A thumb switches the aircraft on through this piece, 100,000 of them a year. Measure from the switch's axis and the top of its board, in mm. The switch's plunger is 2 across, its top stands 1.5 up, and it needs 1.6 N over a travel of 0.25. Around the button is a fixed ring, 6.6 high, with a 9.7 bore that widens to 10.9 below a step at height 4.65. The button is put in from below and must not come out at the top. It must never hold the switch down by its own fit, must rattle little, and must be easy to find by touch.

The button must never hold the plunger down, so it gets free lift. A central stem, 1.8 mm across, rests on the plunger at 1.5 mm. A flange, 10.6 mm across and 1 mm thick, has its top at 4.3 mm, so there is 0.35 mm to the ring's step. The flange is wider than the 9.7 mm bore and keeps the button in.

The head is 9.4 mm across, with 0.15 mm of clearance a side. It is slightly domed, and stands 0.4 mm above the ring at its edge and 0.8 mm in the middle. Pressed by 0.25 mm, it is still proud, so the thumb does not bottom on the ring.

It is moulded in ABS. The head is hollow round the stem, with a side wall of about 1.2 mm and a roof of about 1.35 mm, so that most of its top does not sink as it cools. Over the stem a shallow sink mark can show: the stem's root is 1.9 mm across, and only about 0.8 mm, 60% of the roof, would be safe from one. The mark does not hinder the press, and so thin a stem would be weak under a thumb, so the stem stays as it is. The mould parts on top of the flange.

CAD program (CadQuery, mm):

```python
"""Power button, on the switch's axis. The top of the switch's board is at z = 40, so heights here are 40 more than those measured from it."""

import math
import cadquery as cq

EAR_TOP = 38
EAR_BOTTOM = 21
BELLY = 13.5
BLEND = 0.9
HULL = [(-92, 36.5, 14, 19.5, 18), (-85, 41, 15, 18, 20), (-78, 44.6, 18, 16.4, 22), (-70, 47.8, 21.5, 15.2, 25), (-60, 50.3, 25, 14.2, 28),
        (-46, 51.5, 27.5, BELLY, 28), (-25, 50.5, 27, BELLY, 26), (0, 48.9, 26, BELLY, 25), (20, 47.3, 25, BELLY, 25), (36, 46.3, 24, BELLY, 25),
        (52, 45.5, 22.5, BELLY, 25), (64, 44.2, 20, BELLY, 25), (78, 40, 20, BELLY, 24)]
BUTTON_Y = 36
BUTTON_D = 9.4
FRONT_HINGE = (46, -51, 65.5, -101.5)
LIGHT_TOP = 40


def smooth(rows, at):
    """The row at that place, on a curve through the rows that never overshoots them."""
    last = len(rows) - 2
    k = min(max(sum(r[0] <= at for r in rows) - 1, 0), last)
    rates = [[(v - u) / (rows[i + 1][0] - rows[i][0]) for u, v in zip(rows[i], rows[i + 1])] for i in (max(k - 1, 0), k, min(k + 1, last))]
    h = rows[k + 1][0] - rows[k][0]
    t, out = (at - rows[k][0]) / h, []
    for a, b, before, here, after in zip(rows[k], rows[k + 1], *rates):
        p, q = (2 * u * v / (u + v) if u * v > 0 else 0 for u, v in ((before, here), (here, after)))
        out.append((1 + 2 * t) * (1 - t) ** 2 * a + t * (1 - t) ** 2 * h * p + t * t * (3 - 2 * t) * b + t * t * (t - 1) * h * q)
    return out[1:]


def blend(a, b, soft):
    """The greater of the two, with a rounded change from one to the other."""
    return max(a, b) + soft * math.log1p(math.exp(-abs(a - b) / soft))


def height(x, y, side=1):
    crown, wide, belly, broad = smooth(HULL, y)
    if side > 0:
        hull = crown - max(crown - EAR_TOP, 4) * (abs(x) / wide) ** 2.2
        ear = min(EAR_TOP + 0.03 * (FRONT_HINGE[0] - abs(x)), crown) - 0.012 * max(-60 - y, 0) ** 2
        return blend(hull, ear, BLEND)
    return -blend(-belly - (EAR_BOTTOM - BELLY) * (abs(x) / broad) ** 3, -EAR_BOTTOM, BLEND)


HALO_TOP = round(height(0, BUTTON_Y) + 0.3, 1)
HALO_STEP = HALO_TOP - 2.3
SWITCH_H = 1.5

r, top, stem = BUTTON_D / 2, HALO_TOP + 0.4, LIGHT_TOP + SWITCH_H

# The domed top is level at the axis and falls 0.4 to the rim
dome = ((r - 0.4) ** 2 + 0.4 ** 2) / (2 * 0.4)
half = math.asin((r - 0.4) / dome) / 2

button = (
    cq.Workplane("XZ")
    .moveTo(0, stem)
    .lineTo(0.9, stem)
    .lineTo(0.95, top - 1)
    .lineTo(r - 1.2, top - 1.2)
    .lineTo(r - 1.15, HALO_STEP - 1)
    .lineTo(r + 0.6, HALO_STEP - 1)
    .lineTo(r + 0.6, HALO_STEP)
    .lineTo(r, HALO_STEP)
    .lineTo(r - 0.03, top - 0.3)
    .lineTo(r - 0.4, top)
    .threePointArc((dome * math.sin(half), top + 0.4 - dome * (1 - math.cos(half))), (0, top + 0.4))
    .close()
    .revolve(360, (0, 0), (0, 1))
)

result = button
```
